- Lets a technician change the cell that keeps a robot's encoders alive, without taking off the connector panel.
- Datum: the centre of an opening 64 × 84 mm in a steel panel 4.76 mm thick.
- The panel has M4 threads at x = ±38, y = ±47 mm.
- The cell sits on a circuit board, 56 × 76 mm, which must come out with this part. The board hangs on four M3 standoffs, 4.2 mm across and 12 mm long, at x = ±23, y = ±33.
- The board must lie behind the panel's back face, not within the opening.
- A connector flange ends 64 mm to one side of the datum; the panel's own screw heads begin 52 mm to the other.
- Light load, IP40.
- 200 a year.

Cell, board and cover come out as one, so this part is both a lid and the board's carrier. It is a plate 88 × 106 mm with 6 mm corners. That overlaps the opening by 12 and 11 mm, and at 44 mm half-width it stays 8 mm clear of the panel's screw heads.

The standoffs are pressed into 4.2 mm holes from outside, flush with the front. In 4.76 mm of steel they have enough length to stand square, and 12 − 4.76 = 7.2 mm remains behind. The panel is 4.76 thick, so the board ends up 2.5 mm behind it, clear of the opening's edges.

Four 4.5 mm holes at the corners take the M4 screws; undoing them frees plate, board and cell together. Nothing here needs a bend. The plate is laser cut from mild steel, its holes are drilled in a jig, since the press fit needs a true diameter, and it is zinc plated.

CAD program (OpenSCAD, mm):

```openscad
// Battery hatch.

$fn = 96;

CLEAR_4 = 4.5;
PANEL_THICK = 4.76;
BOARD_HOLES = [for (x = [-23, 23], y = [-33, 33]) [x, y]];
CELL_HATCH = [88, 106];
CELL_HATCH_SCREWS = [for (x = [-38, 38], y = [-47, 47]) [x, y]];
STANDOFF_D = 4.2;
CORNER_R = 6;
eps = 0.5;

module oblong(size, r) {
    offset(r) square([size[0] - 2 * r, size[1] - 2 * r], center = true);
}

module through(points, d) {
    for (p = points)
        translate([p[0], p[1], -eps])
            cylinder(d = d, h = PANEL_THICK + 2 * eps);
}

difference() {
    linear_extrude(PANEL_THICK) oblong(CELL_HATCH, CORNER_R);

    // hatch screws
    through(CELL_HATCH_SCREWS, CLEAR_4);

    // standoff holes
    through(BOARD_HOLES, STANDOFF_D);
}
```
